We need the first gear behind a small servo motor that rolls a robot's forearm. All lengths run from the motor's mounting face into the gear room.

- Motor shaft: 9 across, 20 long, with a 3 x 10 key from 6 to 16.
- Wheel: module 1, 91 teeth, 20°, profile shift -0.3, teeth from 33 to 42.5, axes 52.5 apart.
- A ball bearing, 6 x 19 x 6, waits in the housing from 44.7 to 50.7. It stays there when the motor is drawn for service.
- On its way in, the piece passes a hole of 22.

Torque peaks at 2.4 N m and reverses constantly; speed reaches 5,000 rpm. Grease lubricated. No pressing force may go through the motor's own bearings at assembly. Quantity: 1,500 a year.

The axes leave room for 14 teeth, and a shift of +0.3 balances the wheel's and thickens their roots. They are 11 long, to cover the wheel's 9.5.

The tooth force is 2.4 / 0.007 / cos 20° = 365 N, 38 out from the motor. Unsupported, it would bend the 9 mm shaft with about 190 MPa, reversing every turn, beside a keyway. So the far end is a journal of 5.99 that slides into the waiting bearing, and out again with the motor.

The bore is 8.99, 0.01 tight. At 170 °C it grows 0.015 and slips over the shaft without force. The keyway ends in a 4 mm cross hole, which gives the cutter a way out of the blind bore.

Between teeth and hub lies a neck 10.5 long, in which a hob of about 45 runs out. The hub is 17 across and passes the 22 hole. 16MnCr5 is case-hardened on the teeth and on the journal, round which the loose inner ring creeps under load; the hub stays soft. Journal and bore are ground last.

CAD program (build123d, mm):

```python
"""J4 motor pinion. The motor's mounting face is z = 0, and the gear room lies toward -z."""

from dataclasses import dataclass, replace
from math import acos, ceil, cos, degrees, pi, radians, sin, tan
from build123d import *

PITCH = {3: 0.5, 4: 0.7, 5: 0.8, 6: 1, 8: 1.25, 10: 1.5, 12: 1.75}
COUNTERBORE = {3: 6.5, 4: 8, 5: 10, 6: 12, 8: 15, 10: 18, 12: 21, 16: 36}
KEYWAY = {3: (1.8, 1.4), 4: (2.5, 1.8), 5: (3, 2.3), 6: (3.5, 2.8)}  # DIN 6885: depth in shaft and in hub
BALL_BEARING = {"626": (6, 19, 6), "6802": (15, 24, 5), "6902": (15, 28, 7), "6003": (17, 35, 10), "6816": (80, 100, 10)}
WASHERS = {"Washer 5x10": (5.3, 10, 1), "Washer 6x22": (6.6, 22, 2), "Spring washer": (10.5, 23, 2), "Shim ring": (20.1, 28, 0.5), "Preload shim": (6.1, 12, 0.5),
           "Washer 10x20": (10.5, 20, 2), "Serrated washer": (5.3, 10, 0.6), "Insulating bush": (4.1, 9, 1.5), "Feeder bush": (6.1, 16, 2),
           **{f"Sealing ring {size}": (size + 0.2, size + 4, 1) for size in (5, 6, 8, 10)}}  # bore, outside, thickness
TIGHT = 0.005
LEAD_IN = 0.5
SHRINK = 0.03  # on the diameter: a gear that goes warm onto its shaft; this pinion takes a third of it
X, Y, Z = Vector(1, 0, 0), Vector(0, 1, 0), Vector(0, 0, 1)


def frame(origin, z, x=None):
    """A place whose z points along z."""
    return Plane(origin, x_dir=x if x is not None else Y if abs(z.X) > 0.5 else X, z_dir=z).location


def point(place, *at):
    return (place * Pos(*at)).position


def heading(place, way):
    return point(place, way) - place.position


def polar(radius, angle):
    return radius * cos(radians(angle)), radius * sin(radians(angle))


def evenly(count, start=0.0):
    return [start + 360 * k / count for k in range(count)]


def circle_of(place, diameter, angles, z=0.0):
    return [point(place, *polar(diameter / 2, angle), z) for angle in angles]


def oblong(x0, x1, y0, y1, radius=0):
    return [(x0, y0, radius), (x1, y0, radius), (x1, y1, radius), (x0, y1, radius)]


@dataclass
class Bolts:
    """Like screws. The points lie on the joint face, and way leads from there to the heads.

    Cap screws are of class 12.9. Threads in metal get locking compound, which also seals those that open into a grease room.
    """
    points: list
    way: Vector
    size: int
    length: float
    grip: float  # from the joint face to the heads' seat
    sink: float = 0  # counterbore or spot face above the seat
    through: float = 0  # the tapped hole opens at this depth
    standard: str = "ISO4762"
    washer: str = ""

    @property
    def head(self):
        return self.grip + (WASHERS[self.washer][2] if self.washer else 0)

    @property
    def seat(self):
        return max(COUNTERBORE[self.size], WASHERS[self.washer][1] + 1 if self.washer else 0)

    @property
    def thread(self):
        blind = ceil(self.length - self.head + 1.5 * PITCH[self.size])
        return self.through if 0 < self.through < blind + 6 else blind

    @property
    def depth(self):
        return self.through or self.thread + ceil(2 * PITCH[self.size])

    def moved(self, place):
        return replace(self, points=[point(place, at) for at in self.points], way=heading(place, self.way))

    def within(self, place):
        return self.moved(place.inverse())


@dataclass
class Gear:
    module: float
    teeth: int
    start: float
    end: float
    shift: float = 0
    addendum: float = 1
    pressure: float = 20
    backlash: float = 0.04

    @property
    def radius(self):
        return self.module * self.teeth / 2

    @property
    def tip(self):
        return self.radius + (self.addendum + self.shift) * self.module

    @property
    def root(self):
        return self.radius - (1.25 - self.shift) * self.module

    @property
    def base(self):
        return self.radius * cos(radians(self.pressure))

    def half_tooth(self, radius):
        """Half the angle, in radians, that a tooth fills at a radius."""
        angle, roll = radians(self.pressure), acos(min(self.base / radius, 1))
        return (pi / 2 + 2 * self.shift * tan(angle) - self.backlash / self.module) / self.teeth + tan(angle) - angle - tan(roll) + roll


@dataclass
class Key:
    """A parallel key on the +x side of a shaft."""
    wide: int
    length: int
    shaft: float
    middle: float

    @property
    def place(self):
        return frame((self.shaft / 2 - KEYWAY[self.wide][0], 0, self.middle), X, Z)


@dataclass
class Motor:
    """An AC servo motor: flange on z = 0, body above, shaft below, sockets toward +x."""
    flats: float
    diagonal: float
    length: float
    flange: float
    pilot: float
    pilot_length: float
    circle: float
    screw: int
    shaft: float
    cap: float
    key: Key = None

    def bolts(self, place, length):
        return Bolts(circle_of(place, self.circle, evenly(4, 45)), heading(place, Z), self.screw, length, self.flange)

    @property
    def cap_nooks(self):
        """The recesses at the raised box's corners: each one's screw, the way in which it opens, and how far the screw lies within the box."""
        end, half, _ = self.cap_plan[1]
        return [(x, side * y, side * angle, within) for x, y, angle, within in ((half - 3, half - 2, 90, 2), (21 - end, half - 13, 135, 4.2)) for side in (1, -1)]

    @property
    def cap_screws(self):
        beside = [(x, side * (self.flats / 2 - 11)) for x in (-13, 13) for side in (1, -1)]
        return Bolts([(x, y, self.length) for x, y, *_ in beside + self.cap_nooks], Z, 4, 16, CAP_SKIRT)

    @property
    def cap_plan(self):
        """The raised box of the encoder cap, which runs out at the sockets' side."""
        half, end = round(0.28 * self.flats), self.flats / 2
        return [(end, -half, 8), (end, half, 8), (28 - end, half, 10), (6 - end, half - 22, 10), (6 - end, 22 - half, 10), (28 - end, -half, 10)]


HERE = Location()
CAP_SKIRT = 10
WRIST_MOTOR = Motor(55, 54, 92, 7, 40, 2.5, 63, 4, 9, 20)
WRIST_SHAFT, WRIST_KEY = 20, Key(3, 10, WRIST_MOTOR.shaft, -11)
J4_MOTOR_PINION = Gear(1, 14, -44, -33, 0.3)
WRIST_MOTOR_PINION = Gear(0.6, 12, -43.5, -30.5, 0.5, 0.9, backlash=0.03)
PINION_BORE, PINION_MOUTH = (WRIST_MOTOR.shaft - SHRINK / 3) / 2, -4  # at 170 C, under its tempering heat, the bore slides over the shaft
KEYWAY_RELIEF = frame((8.5, 0, 2 - WRIST_SHAFT), X)  # a cross hole of 4, in which the keyway ends
HOB_RELIEF = {J4_MOTOR_PINION.module: 0, WRIST_MOTOR_PINION.module: 1.5}  # by module: a chamfer on a pinion's hub, over which the hob runs out; this pinion needs none


def outboard(gear):
    """The place of the bearing that carries a motor pinion's free end. It stays in its seat when the motor is drawn."""
    return gear.start - 0.7 - BALL_BEARING["626"][2]


def motor_pinion_blank(gear):
    neck, journal, land = gear.root - 0.1, BALL_BEARING["626"][0] / 2 - TIGHT, min(gear.tip - 0.5, 5)
    return [(0, outboard(gear)), (journal, outboard(gear), LEAD_IN), (journal, gear.start - 0.5), (land, gear.start - 0.5), (gear.tip, gear.start), (gear.tip, gear.end), (neck, gear.end), (neck, -22.5, -1.5),
            (8.5, -22.5, HOB_RELIEF[gear.module]), (8.5, PINION_MOUTH, 0.5), (PINION_BORE, PINION_MOUTH, 0.5), (PINION_BORE, 0.4 - WRIST_SHAFT), (PINION_BORE - 0.4, -WRIST_SHAFT), (0, -WRIST_SHAFT)]


def rounded(corners):
    """For each corner (x, y, radius): where its arc starts, its middle, and where it ends."""
    flat, arcs = [Vector(corner[0], corner[1]) for corner in corners], []
    for k, corner in enumerate(corners):
        here, radius = flat[k], corner[2] if len(corner) > 2 else 0
        back, ahead = (flat[k - 1] - here).normalized(), (flat[(k + 1) % len(flat)] - here).normalized()
        if radius:
            half = radians(back.get_angle(ahead)) / 2
            arcs.append((here + back * (radius / tan(half)), here + (back + ahead).normalized() * (radius / sin(half) - radius), here + ahead * (radius / tan(half))))
        else:
            arcs.append((here, None, here))
    return arcs


def outline(corners, place=HERE):
    """A face from corners with their radii."""
    arcs, edges = rounded(corners), []
    for (start, middle, end), following in zip(arcs, arcs[1:] + arcs[:1]):
        if middle is not None:
            edges.append(Edge.make_three_point_arc(start, middle, end))
        edges.append(Edge.make_line(end, following[0]))
    return place * Face(Wire(edges))


def at_y(y):
    return Plane.XZ.offset(-y).location


def at_z(z):
    return Pos(0, 0, z)


def chamfered(profile):
    """A half section (radius, z, chamfer) as the corners of an outline. A negative chamfer is a fillet's radius."""
    flat, points = [Vector(corner[0], corner[1]) for corner in profile], []
    for k, (_, _, *size) in enumerate(profile):
        if size and size[0] > 0:
            points += [(flat[k] + (other - flat[k]).normalized() * size[0], []) for other in (flat[k - 1], flat[(k + 1) % len(flat)])]
        else:
            points.append((flat[k], [-value for value in size]))
    return [(p.X, p.Y, *radius) for k, (p, radius) in enumerate(points) if (p - points[k - 1][0]).length > 1e-6]


def turned(profile, place=HERE, mode=Mode.ADD):
    revolve(outline(chamfered(profile), place * at_y(0)), Axis(place.position, heading(place, Z)), mode=mode)


def sleeve(bore, outside, start, end, place=HERE, mode=Mode.ADD):
    turned([(bore / 2, start), (outside / 2, start), (outside / 2, end), (bore / 2, end)], place, mode)


def prism(corners, place, height, mode=Mode.ADD):
    extrude(outline(corners, place), height, dir=heading(place, Z), mode=mode)


def tooth_space(gear):
    """One involute tooth space, on the x axis."""
    low, top = max(gear.base, gear.root + 0.15 * gear.module), gear.tip + 0.03 * gear.module

    def flank(radius, side):
        return Vector(*polar(radius, side * degrees(pi / gear.teeth - gear.half_tooth(radius))))

    rim = [[flank(low, -1), flank(gear.root, -1), flank(gear.root, 1), flank(low, 1)], [flank(top, 1), Vector(top + gear.module, 0), flank(top, -1)]]
    edges = [Edge.make_line(a, b) for run in rim for a, b in zip(run, run[1:])]
    for side in (1, -1):
        curve = [flank(low + (top - low) * share, side) for share in (0, 0.12, 0.35, 0.65, 1)]
        edges += [Edge.make_three_point_arc(*arc) for arc in ([curve[::2]] if gear.teeth > 20 else [curve[:3], curve[2:]])]
    return Face(Wire(edges))


def hobbed(gear, run_in=0):
    """Cuts the teeth; one of them stands on the x axis."""
    space = Solid.extrude(at_z(gear.start - run_in) * tooth_space(gear), Z * (gear.end - gear.start + run_in))
    add([Rot(0, 0, angle) * space for angle in evenly(gear.teeth, 180 / gear.teeth)], mode=Mode.SUBTRACT)


def keyway(key, start, end):
    prism(oblong(0, key.shaft / 2 + KEYWAY[key.wide][1], -key.wide / 2, key.wide / 2), at_z(start), end - start, Mode.SUBTRACT)


gear = J4_MOTOR_PINION

with BuildPart() as pinion:
    turned(motor_pinion_blank(gear))
    sleeve(0, 4, -6, 0, KEYWAY_RELIEF, Mode.SUBTRACT)
    keyway(WRIST_KEY, KEYWAY_RELIEF.position.Z, PINION_MOUTH)
    hobbed(gear, 0.5)

result = pinion.part
```
